- Closes the front of a drone's upper equipment bay, ties the two plates together in shear and holds the pilot camera's nosepiece.
- Datum: body centre, x right, y rearward, mm.
- The plates are 36.2 apart; spacers and gauge blocks hold them so while the adhesive cures. Their front edges are hollow arcs of radius 560, at y = −496.5 on the centre line.
- Both plates have 4.5 holes at (±100.4, −498.0) to place this part; the upper ones are 1.8 deep. An elastic adhesive 0.5 thick goes between part and plates.
- Neighbouring walls begin at x = ±117.4.
- The nosepiece has a flat rim of 46 × 33 that seats at y = −495.5, midway between the plates, and a tenon of 37.5 × 25.5, 6 deep. A 19 mm cube camera, fixed in its back, goes in with it from the front.
- Rain and sun; thirty a year.

A curved channel with a flat camera seat in it would need a mould or much milling. At thirty a year I print it in PA12 powder, with web and pegs lying along the layers, where they are strongest.

The web is 3 mm thick and follows the plates' arc 2 mm inside their edge. It fills the full 36.2 mm, but the spacers and gauge blocks set the spacing. Powder printing can leave the part some 0.3 mm too tall, so whatever stands over 36.2 mm, pegs aside, is filed down before bonding. The flanges are 10 mm deep and stand back 0.5 mm from each plate, which makes the adhesive the right thickness without shims. Pegs of 4 mm rise 1.5 mm into the plates' holes, out of 8 mm bosses.

The nosepiece wants a flat face, and the web is curved. A block 56 mm wide and 8 mm deep therefore stands across the middle, with its front at y = −495.5. Its opening of 38 × 26 mm leaves the tenon 0.25 mm all round, and the camera passes through easily. About 5 mm of nylon remains above and below it.

The model, in CadQuery:

```python
"""Upper nose wall. x and y are from the body's centre; z = 0 is midway between the two plates."""

import math
import cadquery as cq

ARM_PLAY = 0.2                          # an arm slides in with this much room over and under it, which its bolts draw shut
TUBE_H = 36
BODY = [(0, -430, 560), (285, -573, 28)]  # the corners that shape the nose: x, y, radius
WALL_INSET, WALL_T, WALL_H = 2, 3, TUBE_H + ARM_PLAY
WALL_FLANGE, WALL_FLANGE_T, WALL_BOND = 10, 2.5, 0.5
PEG_D = 4
PEG_H = 1.5
PEG_INSET = 7.5
PEG_BOSS = 8
NOSE_HALF = 117
PEGS = [(-100, -500), (100, -500)]      # where the wall's two pegs stand, before they move onto their line
NOSE_Y = -495.5
BEZEL_W = 46
BEZEL_H = 33
WINDOW_FRAME = 8

# the nose's edge is one hollow arc, centred in front of the body
(_, corner_y, EDGE_R), (side_x, side_y, _) = BODY
EDGE_Y = corner_y - EDGE_R * math.hypot(side_x, side_y - corner_y) / side_x


def onto_line(by, spots):
    """The nearest points on a line that runs so far inside the nose's edge."""
    moved = []
    for x, y in spots:
        scale = (EDGE_R + by) / math.hypot(x, y - EDGE_Y)
        moved.append((round(x * scale, 1), round(EDGE_Y + (y - EDGE_Y) * scale, 1)))
    return moved


def wall_plan(depth, z=0):
    """The wall's stretch of the body's edge, so deep."""
    outer = EDGE_R + WALL_INSET
    inner = outer + depth
    outer_y = EDGE_Y + math.sqrt(outer**2 - NOSE_HALF**2)
    inner_y = EDGE_Y + math.sqrt(inner**2 - NOSE_HALF**2)
    return (
        cq.Workplane("XY", origin=(0, 0, z))
        .moveTo(-NOSE_HALF, outer_y)
        .threePointArc((0, EDGE_Y + outer), (NOSE_HALF, outer_y))
        .lineTo(NOSE_HALF, inner_y)
        .threePointArc((0, EDGE_Y + inner), (-NOSE_HALF, inner_y))
        .close()
    )


half = WALL_H / 2
pegs = onto_line(PEG_INSET, PEGS)

wall = wall_plan(WALL_T).extrude(half, both=True)
for z in (WALL_BOND - half, half - WALL_BOND - WALL_FLANGE_T):
    wall = wall.union(wall_plan(WALL_FLANGE, z).extrude(WALL_FLANGE_T))

wall = wall.union(cq.Workplane("XY").pushPoints(pegs).circle(PEG_BOSS / 2).extrude(half, both=True))
wall = wall.union(cq.Workplane("XY").pushPoints(pegs).circle(PEG_D / 2).extrude(half + PEG_H, both=True))

window = cq.Workplane("XY", origin=(0, NOSE_Y + WINDOW_FRAME / 2, 0))
wall = wall.union(window.box(BEZEL_W + 10, WINDOW_FRAME, WALL_H))
wall = wall.cut(window.box(BEZEL_W - 8, 3 * WINDOW_FRAME, BEZEL_H - 7))

result = wall
```
